- Shares out the positive supply of a six-motor cargo drone, 75.6 V when fully charged.
- Datum: the bar's middle; y along the bar, all on one line.
- Two battery packs feed it, one at each end, through fuses with M6 screws at y = ±101. The same screws go down into the insulators that carry the bar.
- Six motor fuses are screwed on from above with M5 at y = ±22, ±45 and ±68, and one small lead with M5 at y = 0. Once the bar is mounted, no spanner reaches under it.
- Current: each motor draws 45 A in hover and 115 A for seconds. So each end carries 135 A, or 345 A for seconds.
- A roofed bay that can be damp, up to 40 °C outside; vibration.
- 120 a year.

The current enters at both ends and leaves along the way, so the ends are the places to size. I take flat copper, 20 x 5 mm. At a 6.6 mm end hole 67 mm² remain: 2 A/mm² in hover and 5 A/mm² for seconds.

Heat is no concern. From an end to the middle the resistance is about 17 µΩ, so even 135 A all the way would make only 0.3 W.

The thickness has a second use. Since nuts underneath couldn't be held, the seven M5 holes are tapped in the bar itself, and 5 mm gives six turns. The end holes are plain, because their M6 screws clamp fuse and bar together on the insulators.

The bar is sawn to 222 mm, 10 mm past each end hole, then drilled and tapped. No bend or special section is needed, which suits 120 a year. It is tinned, so that damp doesn't tarnish the faces under the fuses.

The part in FreeCAD (millimetres):

```python
"""Plus busbar."""

import FreeCAD as App
import Part
from FreeCAD import Vector

PACK_Y = 101
BAR_W = 20
BAR_T = 5
ARM_TAPS, SMALL_TAPS = ((22, 45, 68), (33, 56, 79)), ((0,), (-11, 0, 11))  # plus and minus: tail, side and nose arms; converters
CLEAR = {3: 3.4, 4: 4.5, 5: 5.5, 6: 6.6, 8: 9, 10: 11}
SIDES = (1, -1)


def bar_taps(pole):
    return [*SMALL_TAPS[pole], *(sy * y for y in ARM_TAPS[pole] for sy in SIDES)]


pole = 0

bar = Part.makeBox(BAR_W, 2 * (PACK_Y + 10), BAR_T, Vector(-BAR_W / 2, -PACK_Y - 10, 0))
holes = []
for y in bar_taps(pole):
    holes.append(Part.makeCylinder(5 / 2, BAR_T, Vector(0, y, 0)))
for sy in SIDES:
    holes.append(Part.makeCylinder(CLEAR[6] / 2, BAR_T, Vector(0, sy * PACK_Y, 0)))

result = bar.cut(holes)
Part.show(result)
```
